- Long edge member of a welded floor base for a motion platform.
- A 5 mm steel deck, 1200 x 1100 mm, lies on top. The member runs under its 1200 mm edge, flush outside.
- At both ends it meets a side member, 50 wide and 25 high, that runs under the 1100 mm edge. The outer corners must be closed.
- The deck's underside is 25 mm above the floor, set by solid bars that stand on the floor elsewhere.
- Openings in the deck start 60 mm in from the edge and must stay clear.
- A 10 mm anchor plate is welded into each inside corner at floor level, 130 mm along this member.
- Lifting: a sling under the middle of this edge carries half of a 170 kg machine, 834 N.
- Indoors, painted after welding.
- 120 a year.

The height is fixed at 25 mm and the width must stay under 60, so I take stock S235 rectangular tube, 50 x 25 with a 2 mm wall, laid flat. It leaves 10 mm between the tube and the deck's openings.

The sling case decides the wall. Taken as a 1.2 m beam loaded at its middle, the bending moment is 834 x 1.2 / 4 = 250 N m. The section modulus is about 2,300 mm³, which gives about 110 MPa, under half of the steel's yield, before the deck helps at all.

Both ends are sawn at 45°, 1200 mm long outside and 1100 mm inside. The mitres close the corners without end caps and give a straight weld line against the 50 mm side members. Two saw cuts are the only work on the part, with no holes to line up.

CAD program (build123d, mm):

```python
"""Long frame tube, along x. The origin is the middle of the tube, 12.5 mm above the floor; the deck's outer edge is toward -y."""

from build123d import *

BASE_X = 1200
TUBE_W, TUBE_H, TUBE_WALL, TUBE_R = 50, 25, 2, 2.5  # width, height, wall, outer corner radius
length = BASE_X
mitred = True

with BuildPart() as tube:
    with BuildSketch(Plane.YZ):
        RectangleRounded(TUBE_W, TUBE_H, TUBE_R)
        RectangleRounded(TUBE_W - 2 * TUBE_WALL, TUBE_H - 2 * TUBE_WALL, TUBE_R - TUBE_WALL, mode=Mode.SUBTRACT)
    extrude(amount=length / 2, both=True)
    if mitred:
        for s in (-1, 1):
            split(bisect_by=Plane((s * (length - TUBE_W) / 2, 0, 0), z_dir=(s, 1, 0)), keep=Keep.BOTTOM)

result = tube.part
```
